A driverless pallet truck needs the horizontal floor of its body, which ties the frame together and carries what stands in it. Measure from the vertical steering axis, with y toward the forks. The surrounding skirt's inner faces lie at x ±376 mm and, in the middle of its bowed front, at y -149. Inside, that front bows at a radius of 1994 mm out to x ±197, runs on straight and rounds into the sides at 59 mm. The rear wall's inner face is at y 226. The wheel unit passes through the floor and sweeps a 141 mm radius as it steers.

A 25 kg battery is located by two 8 mm pins at (-249, 203) and (-329, 93). One or two leads of 3 to 5 mm pass at each of (±358, 38) and (±130, 202), in rubber grommets with a 14 mm bore. Two drive supports at x ±170 bring up 3.7 kN from the wheel. A lift cylinder presses down with up to 23.6 kN at (0, 186), through ribs that reach out to x ±164, and crank pivots push up with 8 kN each at (±200, 115). We build 200 a year, for indoor use.

Everything here stands on one level or hangs from it, so a single flat plate does the job: S355, 12 mm thick, laser-cut and welded in along its edges. The upright plates on it stiffen it against the cylinder and crank forces, and 12 mm gives the battery pins a firm press seat in their 8 mm holes. A laser-cut hole is too rough and tapered for that, so the laser only marks these two; they are drilled and reamed to 8 N7 after welding, which grips m6 pins by 0.01 to 0.03 mm.

The outline follows the inside of the skirt, so the plate also sets the skirt's shape during welding. A round well of 144 mm radius leaves the wheel unit 3 mm all round. At the front the well would leave a strip only about 5 mm wide. A 160 mm opening removes it, and the skirt closes the front instead. The drive supports at x ±170 still stand on solid plate.

The four lead holes are 18 mm, which leaves 2 mm of rubber round each grommet's bore.

CAD program (FreeCAD, mm):

```python
"""Deck. Its underside is on z = 0, and the steering axis stands at x = 0, y = -278."""

import math
import FreeCAD as App
import Part
from FreeCAD import Vector

HALF = 382
SHELL = 6
PLATE = 12
REAR_Y = -52
SKIRT_BOW = 2000
SKIRT_FRONT = [(HALF, -405, 65), (0, -443, SKIRT_BOW)]
DRIVE_WELL = 144
RISER_AT = (358, -240)
STEER_Y = -278
BATTERY_AT = (-289, -130)
BATTERY_PINS = [(40, 55), (-40, -55)]


def both(half):
    """The corners of a right half, followed by their mirror images."""
    return [*half, *((-p[0], *p[1:]) for p in reversed(half) if p[0])]


def track(corners):
    """Closed lines through corners (x, y) or (x, y, radius), rounded where a radius is given."""
    spots, edges, ends = [Vector(*p[:2]) for p in corners], [], []
    for k, corner in enumerate(corners):
        here = spots[k]
        if len(corner) < 3 or not corner[2]:
            ends.append((here, None, here))
            continue
        back = (spots[k - 1] - here).normalize()
        on = (spots[(k + 1) % len(spots)] - here).normalize()
        half = math.acos(back.dot(on)) / 2
        reach = corner[2] / math.tan(half)
        middle = here + (back + on).normalize() * (corner[2] / math.sin(half) - corner[2])
        ends.append((here + back * reach, middle, here + on * reach))
    for k, (start, middle, end) in enumerate(ends):
        if middle is not None:
            edges.append(Part.Arc(start, middle, end).toShape())
        following = ends[(k + 1) % len(ends)][0]
        if (following - end).Length > 1e-6:
            edges.append(Part.LineSegment(end, following).toShape())
    return Part.Wire(edges)


def turning(corners):
    """1 if the corners run anticlockwise, else -1."""
    return math.copysign(1, sum(a[0] * b[1] - a[1] * b[0] for a, b in zip(corners, [*corners[1:], corners[0]])))


def outline(corners):
    return Part.Face(track(corners if turning(corners) > 0 else corners[::-1]))


def inset(corners, by):
    """The same outline, that much further in."""
    way, moved = turning(corners), []
    for k, corner in enumerate(corners):
        before, here, after = (Vector(*p[:2]) for p in (corners[k - 1], corner, corners[(k + 1) % len(corners)]))
        a, b = (here - before).normalize(), (after - here).normalize()
        left = Vector(-a.y - b.y, a.x + b.x, 0) * (way * by / (1 + a.dot(b)))
        radius = corner[2] - by * math.copysign(1, way * a.cross(b).z) if len(corner) > 2 and corner[2] else 0
        moved.append((here.x + left.x, here.y + left.y, radius))
    return moved


def holes(diameter, *centres):
    """Cutters for round holes through the plate."""
    return [Part.makeCylinder(diameter / 2, PLATE + 2, Vector(x, y, -1)) for x, y in centres]


SKIRT_PLAN = both([(HALF, REAR_Y + SHELL), *SKIRT_FRONT])
BATTERY_DOWELS = [(BATTERY_AT[0] + x, BATTERY_AT[1] + y) for x, y in BATTERY_PINS]
DECK_LEADS = [RISER_AT, (130, -76)]


def make_deck():
    # Carries battery, lift cylinder and drive supports; the wheel unit swings in its well
    deck = outline(inset(SKIRT_PLAN, SHELL)).extrude(Vector(0, 0, PLATE))

    # The well opens to the front
    deck = deck.cut(Part.makeBox(160, 120, PLATE + 2, Vector(-80, STEER_Y - DRIVE_WELL - 60, -1)))
    well = holes(2 * DRIVE_WELL, (0, STEER_Y))[0]
    # Seam towards the opening, so that the wall of the well stays in one piece
    well.rotate(Vector(0, STEER_Y, 0), Vector(0, 0, 1), -90)
    deck = deck.cut(well)

    return deck.cut(holes(8, *BATTERY_DOWELS) + holes(18, *both(DECK_LEADS)))


result = make_deck()
Part.show(result)
```
